- Conducts one pole from a plug-in battery to the wiring of a cordless tool. Two per tool: 100,000 a year.
- Datum: the underside of the insulating plate that carries it, level with the handle's centre line; forward is plus. Sideways it is the contact's own middle, 11 mm to the left or right of that line.
- Plate: screw boss 4 mm forward for a 2.9 mm screw; a notch 6.3 mm wide, centred 10.3 mm forward, through the plate's 2.5 mm thickness.
- Battery: a slot 1.3 x 6.8 mm, the long side across the tool, 5.4 mm behind the centre line and 4 mm below the plate. Inside, two spring leaves pinch 8.3 mm below the plate with 6 N each.
- A 1.3 mm² copper wire is soldered on above the plate.
- 20 A in use, 27 A for about a second. It must stay cool and keep a clean surface through years of plugging.

The path runs from a tag above the plate, along its underside, and down into the battery. One stamped and twice-bent strip does all three, with no joint to heat up.

Brass C260 bends well and is stiff enough for a blade. At 0.8 x 6 mm it has 4.8 mm² for 20 A. Over about 35 mm that is 0.45 milliohm, or 0.2 W. The 3 mm screw hole halves the section, but only over its own 3 mm: that adds about 0.04 milliohm, or 0.02 W. Silver, 3 µm thick, keeps the contact resistance low.

The blade ends 12 mm below the plate, 3.7 mm past the point where the leaves pinch, so a pack that sits slightly low still connects. Its 0.8 mm thickness leaves 0.5 mm of play in the 1.3 mm slot.

The tag rises 7 mm, 4.5 mm clear of the plate, for soldering. In the notch it also stops the strip from turning round its screw. Inside bend radii are 0.8 mm, one thickness.

CAD program (FreeCAD, mm):

```python
"""Contact."""

import FreeCAD as App
import Part
from FreeCAD import Vector

TERMINAL_X = -5.4
CONTACT_W, CONTACT_T, CONTACT_SCREW = 6, 0.8, 4
CONTACT_PATH = [(10.3, 7), (10.3, -0.4), (TERMINAL_X, -0.4), (TERMINAL_X, -12)]  # solder tag, foot, blade

(tag_x, tag_top), (_, foot_z), _, (_, blade_end) = CONTACT_PATH
half = CONTACT_T / 2

# Corners of the two bends in XZ
inner = [(tag_x - half, foot_z + half), (TERMINAL_X + half, foot_z - half)]
outer = [(tag_x + half, foot_z - half), (TERMINAL_X - half, foot_z + half)]


def bend_edges(shape, corners):
    """The edges across the strip at two corners."""
    points = [Vector(x, 0, z) for x, z in corners]
    return [e for e in shape.Edges if any(e.CenterOfMass.distanceToPoint(p) < 1e-4 for p in points)]


profile = [
    (tag_x + half, tag_top),
    outer[0],
    inner[1],
    (TERMINAL_X + half, blade_end),
    (TERMINAL_X - half, blade_end),
    outer[1],
    inner[0],
    (tag_x - half, tag_top),
]
points = [Vector(x, -CONTACT_W / 2, z) for x, z in profile]
contact = Part.Face(Part.makePolygon(points + points[:1])).extrude(Vector(0, CONTACT_W, 0))
contact = contact.makeFillet(CONTACT_T, bend_edges(contact, inner))
contact = contact.makeFillet(2 * CONTACT_T, bend_edges(contact, outer))

screw_hole = Part.makeCylinder(1.5, 2, Vector(CONTACT_SCREW, 0, -1))

result = contact.cut(screw_hole)
Part.show(result)
```
